A hobby servo hangs in its frame by this upper shell, on four 4.4 mm rubber mounts at 48.4 x 10 mm that slide in through 2.4 mm slots, and the shell closes on a 19.9 x 40.7 mm middle case with a lip 0.45 mm wide and 0.6 mm high. Measured from the output axis, 10 mm off the middle of the mounts, and up from the frame's face, it seats a 10.1 mm shaft bush from 9.1 to 11.1, steadies 1.5 mm pins at 11.1 and 20.3 whose gears end at heights of 7.1, on the floor of a 7 mm dish in a 15 mm wheel that rises to 8.7, and 8.8, and takes four 2 mm thread-forming screws at 15.2 x 36 mm that reach up to 5.4. It must also stop a 2.4 mm thick tab on the output gear, which reaches a radius of 7.3 and a height of 8.4 above a 17.2 mm wheel that ends at 5.4, at 95 degrees either way against 0.40 N m, and carry a glued label of 16 x 10.2 x 0.2 mm over the farther pin; 500,000 a year.

A load that pushes the gear against a stop enters there and leaves at the mounts, so stops and mounts belong to one ABS moulding and no joint lies between them. The lugs are 2.4 mm thick, each with a sloping rib.

Each stop is a box on the side wall, 3.3 mm wide with 1.0 mm walls. A solid block there would sink the outer face. The tab presses with 0.40 N m / 6.2 mm = 65 N on 3.5 mm², which is 19 MPa.

The bush seat is 10.0 mm, for a press fit. Two small bosses hang from the ceiling, with 1.52 mm sockets for the pins. Their faces stop the gears with 0.2 mm of end play. Screw pilots are 1.65 mm wide and 7.6 mm deep, which gives about 4 mm of full thread. A tongue round the joint fits inside the middle case's lip with 0.06 mm of play and helps to keep dust out.

The model, in CadQuery:

```python
"""Top case. The origin is at the middle of the mounts, 25.4 below the frame's face; the output axis is at y = -10."""

from math import radians, sqrt, tan
import cadquery as cq

CASE_W, CASE_L, CASE_R = 19.9, 40.7, 1.2  # at the upper seam
DRAFT, DEEP_DRAFT, SHORT_DRAFT = 1, 0.5, 3
WALL, SKIN = 1.05, 1.1  # sides, and floor and roof
Z_SEAM = 25.4
RIM, TONGUE_H, SEAM_PLAY = 0.45, 0.6, 0.06  # the width of the middle case's lip, the tongue's height, and the play between them
Z_LID_SEAT = Z_SEAM - TONGUE_H
Z_DECK = 22.3  # the floor of the gear room
LEAD_IN, INSIDE_R = 0.3, 0.3
SCREW_X = 7.6
SCREW_Y = 18
PILOT_D, PILOT_L, POST_R, POST_BLEND_R = 1.65, 7.6, 2.05, 0.6
SCREWS = [(i * SCREW_X, j * SCREW_Y) for j in (-1, 1) for i in (-1, 1)]
CENTRES_2_3 = 9.2
CENTRES_4 = 11.1
Y_OUTPUT = -10
Y_LONG_PIN = Y_OUTPUT + CENTRES_4
Y_SHORT_PIN = Y_LONG_PIN + CENTRES_2_3
LONG_PIN_L = 13.8
PIN_SEAT_D = 1.52
PIN_LEAD_IN = 0.15
Z_LONG_PIN = 21.3
WHEEL_1_H, WHEEL_2_H, WHEEL_3_H, WHEEL_4_H = 1.0, 1.5, 2.8, 4.7
END_PLAY, WHEEL_GAP = 0.2, 0.5  # end play and tilt together leave 0.15 of the gap between wheels
THRUST_PAD_H = 0.3
Z_GEAR_1 = Z_DECK + THRUST_PAD_H
Z_GEAR_2 = Z_GEAR_1 + WHEEL_1_H + WHEEL_GAP
Z_GEAR_3 = Z_OUTPUT = Z_GEAR_2 + WHEEL_2_H + WHEEL_GAP
GEAR_3_PINION_H = WHEEL_4_H + WHEEL_GAP
GEAR_2_H = 10.1
DISH_3_H = 1.6
WEB_4_H = 1.5
BUSH_D = 10
BUSH_H = 2
TRAVEL, OVERTRAVEL = 90, 5  # commanded either way from neutral, and from there to the stop
STOP_ANGLE = TRAVEL + OVERTRAVEL
STOP_TAB_T = 2.4
STOP_REACH, STOP_W, STOP_WALL, STOP_R = 5.2, 3.3, 1.0, 0.3  # each is a cored box on the side wall, and ends outside the bush
Z_LEDGE, Z_SHOULDER, Z_PLATFORM, Z_PAD, Z_RING, Z_BOSS = 33.2, 33.6, 35.6, 36.0, 37.2, 37.7
LEDGE_W, EDGE_R = 0.45, 0.15
PLATFORM_W, PLATFORM_D, PLATFORM_R, Y_PLATFORM_END = 17.8, 19.2, 0.9, 14.2
Y_PAD, BUMP_D = 1.9, 4.2
DISC_D, DISC_H, DISC_SLOPE, Y_DISC = 11.2, 0.15, 30, 12.9
RING_D, BOSS_D, SHAFT_HOLE_D = 12.8, 10.8, 6.5
LABEL_W = 16
LABEL_L = 10.2
LABEL_R = 0.5
Y_LABEL = 8.1
LABEL_PLAY = 0.1
LABEL_RECESS = 0.25
Z_CEILING = Z_PLATFORM - SKIN
SOCKET_BOSS_D = 3.4
LUG_W, LUG_SPAN, LUG_T, LUG_R = 18.3, 54.6, 2.4, 1.5
MOUNT_X, MOUNT_Y, MOUNT_D, MOUNT_SLOT, MOUNT_FLARE = 10, 48.4, 4.4, 2.4, 0.35
LUG_RIB_T, LUG_RIB_H = 1.3, 1.4


def up(z, x=0, y=0):
    """A workplane at height z that faces up."""
    return cq.Workplane("XY", origin=(x, y, z))


def down(z, x=0, y=0):
    """A workplane at height z that faces down; its y is the piece's y."""
    return cq.Workplane(cq.Plane((x, y, z), (-1, 0, 0), (0, 0, -1)))


def slab(w, l, r):
    return cq.Sketch().rect(w, l).vertices().fillet(r)


def case_outline(inset=0):
    return slab(CASE_W - 2 * inset, CASE_L - 2 * inset, max(CASE_R - inset, 0.3))


def gear_room_outline():
    """A rectangle with its corners given up to the four screw posts."""
    w, l = CASE_W - 2 * WALL, CASE_L - 2 * WALL
    return (
        cq.Sketch()
        .rect(w, l)
        .rarray(w, l, 2, 2)
        .rect(w - 2 * (SCREW_X - POST_R), l - 2 * (SCREW_Y - POST_R), mode="s")
        .reset()
        .vertices("not (>X or <X or >Y or <Y)")
        .fillet(POST_R)
        .reset()
        .vertices(">X or <X or >Y or <Y")
        .fillet(POST_BLEND_R)
    )


def platform_outline(z, inset=0):
    """The keyhole of the raised platform: round about the output, square over the gears."""
    x, y_end = PLATFORM_W / 2 - inset, Y_PLATFORM_END - inset
    corner_r = max(PLATFORM_R - inset, 0.4)
    round_r = PLATFORM_D / 2 - inset
    neck_r = 1
    neck_dy = sqrt((round_r + neck_r) ** 2 - (x + neck_r) ** 2)
    y_neck = Y_OUTPUT + neck_dy
    # where the neck's fillet runs into the round end
    share = round_r / (round_r + neck_r)
    x_round, y_round = (x + neck_r) * share, Y_OUTPUT + neck_dy * share
    return (
        up(z)
        .moveTo(-x + corner_r, y_end)
        .lineTo(x - corner_r, y_end)
        .tangentArcPoint((x, y_end - corner_r), relative=False)
        .lineTo(x, y_neck)
        .tangentArcPoint((x_round, y_round), relative=False)
        .threePointArc((0, Y_OUTPUT - round_r), (-x_round, y_round))
        .tangentArcPoint((-x, y_neck), relative=False)
        .lineTo(-x, y_end - corner_r)
        .tangentArcPoint((-x + corner_r, y_end), relative=False)
        .close()
    )


def lead_in(z, d, x, y, size=LEAD_IN):
    """A countersink for the mouth of a hole of diameter d that runs up from height z."""
    return cq.Solid.makeCone(d / 2 + size, d / 2 - size, 2 * size, cq.Vector(x, y, z))


def upper_gear_room():
    """The room inside the top case, with the two end stops left hanging from its ceiling."""
    face = STOP_TAB_T / 2 - (Z_CEILING - Z_OUTPUT - WEB_4_H) * tan(radians(DEEP_DRAFT))  # the plane of the tab's drafted side
    length = 2 * (CASE_W / 2 - STOP_REACH)
    height = Z_CEILING - Z_OUTPUT - WHEEL_4_H - WHEEL_GAP
    room = (
        up(Z_LID_SEAT)
        .placeSketch(gear_room_outline())
        .extrude(Z_SHOULDER - SKIN - Z_LID_SEAT, taper=DRAFT)
        .faces(">Z")
        .edges()
        .fillet(INSIDE_R)
    )
    upper_room = (
        platform_outline(Z_SHOULDER - SKIN - INSIDE_R, WALL)
        .extrude(Z_PLATFORM - Z_SHOULDER + INSIDE_R, taper=DRAFT)
        .faces(">Z")
        .edges()
        .fillet(INSIDE_R)
    )
    stop_at = (Z_CEILING, CASE_W / 2, Y_OUTPUT + face + STOP_W / 2)
    core = (
        down(*stop_at)
        .placeSketch(slab(length - 2 * STOP_WALL, STOP_W - 2 * STOP_WALL, STOP_R))
        .extrude(height, taper=-DEEP_DRAFT)
    )
    stop = (
        down(*stop_at)
        .placeSketch(slab(length, STOP_W, STOP_R))
        .extrude(height, taper=DEEP_DRAFT)
        .cut(core)
        .rotate((0, Y_OUTPUT, 0), (0, Y_OUTPUT, 1), STOP_ANGLE - 90)
    )
    return room.union(upper_room).cut(stop).cut(stop.mirror("YZ"))


z_lug = Z_SEAM + LUG_T
ledge_inset = (Z_LEDGE - Z_SEAM) * tan(radians(DRAFT)) + LEDGE_W
pad_inset = (Z_PLATFORM - Z_LEDGE) * tan(radians(DRAFT)) + EDGE_R

# Walls, shoulder and platform
case = (
    up(Z_SEAM)
    .placeSketch(case_outline())
    .extrude(Z_LEDGE - Z_SEAM, taper=DRAFT)
    .faces(">Z")
    .edges()
    .fillet(EDGE_R)
)
shoulder = (
    up(Z_LEDGE)
    .placeSketch(case_outline(ledge_inset))
    .extrude(Z_SHOULDER - Z_LEDGE, taper=DRAFT)
    .faces(">Z")
    .edges()
    .fillet(EDGE_R)
)
disc = up(Z_SHOULDER, y=Y_DISC).circle(DISC_D / 2).extrude(DISC_H, taper=DISC_SLOPE)
platform = (
    platform_outline(Z_LEDGE)
    .extrude(Z_PLATFORM - Z_LEDGE, taper=DRAFT)
    .faces(">Z")
    .edges()
    .fillet(EDGE_R - 0.03)
)
case = case.union(shoulder).union(disc).union(platform)

# Label pad with its bump over the long pin, and the label's recess
pad_l = Y_PLATFORM_END - pad_inset - Y_PAD
pad_outline = (
    slab(PLATFORM_W - 2 * pad_inset, pad_l, PLATFORM_R - pad_inset)
    .reset()
    .push([(0, -pad_l / 2)])
    .circle(BUMP_D / 2)
    .reset()
    .clean()
)
pad = up(Z_PLATFORM, y=Y_PAD + pad_l / 2).placeSketch(pad_outline).extrude(Z_PAD - Z_PLATFORM, taper=SHORT_DRAFT)
recess = (
    down(Z_PAD, y=Y_LABEL)
    .placeSketch(slab(LABEL_W + 2 * LABEL_PLAY, LABEL_L + 2 * LABEL_PLAY, LABEL_R))
    .extrude(LABEL_RECESS, taper=SHORT_DRAFT)
)
case = case.union(pad).cut(recess)

# Stepped boss
for z, z_top, d in ((Z_PLATFORM, Z_RING, RING_D), (Z_RING, Z_BOSS, BOSS_D)):
    step = up(z, y=Y_OUTPUT).circle(d / 2).extrude(z_top - z, taper=DRAFT).faces(">Z").edges().fillet(EDGE_R)
    case = case.union(step)

# Lugs, their ribs and slotted holes
lugs = up(Z_SEAM).placeSketch(slab(LUG_W, LUG_SPAN, LUG_R)).extrude(LUG_T, taper=DRAFT)
tip, root = LUG_SPAN / 2 - 0.1, CASE_L / 2 - 0.2
side = [(tip, z_lug), (tip - 0.1, z_lug + 0.15), (root, z_lug + LUG_RIB_H)]
ribs = (
    cq.Workplane("YZ")
    .polyline(side + [(-y, z) for y, z in reversed(side)])
    .close()
    .extrude(LUG_RIB_T / 2, both=True)
)
flare_w = sqrt(2) * (MOUNT_SLOT / 2 + MOUNT_FLARE)
mount_outline = (
    cq.Sketch()
    .rarray(MOUNT_X, MOUNT_Y, 2, 2)
    .circle(MOUNT_D / 2)
    .reset()
    .rarray(MOUNT_X, LUG_SPAN, 2, 2)
    .rect(MOUNT_SLOT, LUG_SPAN - MOUNT_Y)
    .rect(flare_w, flare_w, angle=45)
    .reset()
    .clean()
)
mounts = down(z_lug).placeSketch(mount_outline).extrude(LUG_T, taper=DRAFT)
case = case.union(lugs).union(ribs).cut(mounts)

# Tongue, gear room with the end stops, and screw pilots
tongue = down(Z_SEAM).placeSketch(case_outline(RIM + SEAM_PLAY)).extrude(TONGUE_H, taper=SHORT_DRAFT)
pilots = up(Z_LID_SEAT).pushPoints(SCREWS).circle(PILOT_D / 2).extrude(PILOT_L, taper=DEEP_DRAFT)
case = case.union(tongue).cut(upper_gear_room()).cut(pilots)
for x, y in SCREWS:
    case = case.cut(lead_in(Z_LID_SEAT, PILOT_D, x, y))

# Bush seat and shaft hole
bush_seat = up(Z_CEILING, y=Y_OUTPUT).circle(BUSH_D / 2).extrude(BUSH_H)
shaft_hole = (
    up(Z_CEILING + BUSH_H, y=Y_OUTPUT)
    .circle(SHAFT_HOLE_D / 2)
    .extrude(Z_BOSS - Z_CEILING - BUSH_H, taper=DRAFT)
)
case = case.cut(bush_seat).cut(shaft_hole).cut(lead_in(Z_CEILING, BUSH_D, 0, Y_OUTPUT))

# Sockets for the pins' upper ends; their faces take the gears' thrust, and the label closes the short pin's
for y, z_face, z_end in (
    (Y_LONG_PIN, Z_GEAR_3 + GEAR_3_PINION_H + WHEEL_3_H - DISH_3_H + END_PLAY, Z_LONG_PIN + LONG_PIN_L + END_PLAY),
    (Y_SHORT_PIN, Z_GEAR_2 + GEAR_2_H + END_PLAY, Z_PAD),
):
    socket = down(Z_CEILING, y=y).circle(SOCKET_BOSS_D / 2).extrude(Z_CEILING - z_face, taper=DRAFT)
    seat = up(z_face, y=y).circle(PIN_SEAT_D / 2).extrude(z_end - z_face)
    case = case.union(socket).cut(seat).cut(lead_in(z_face, PIN_SEAT_D, 0, y, PIN_LEAD_IN))

result = case
```
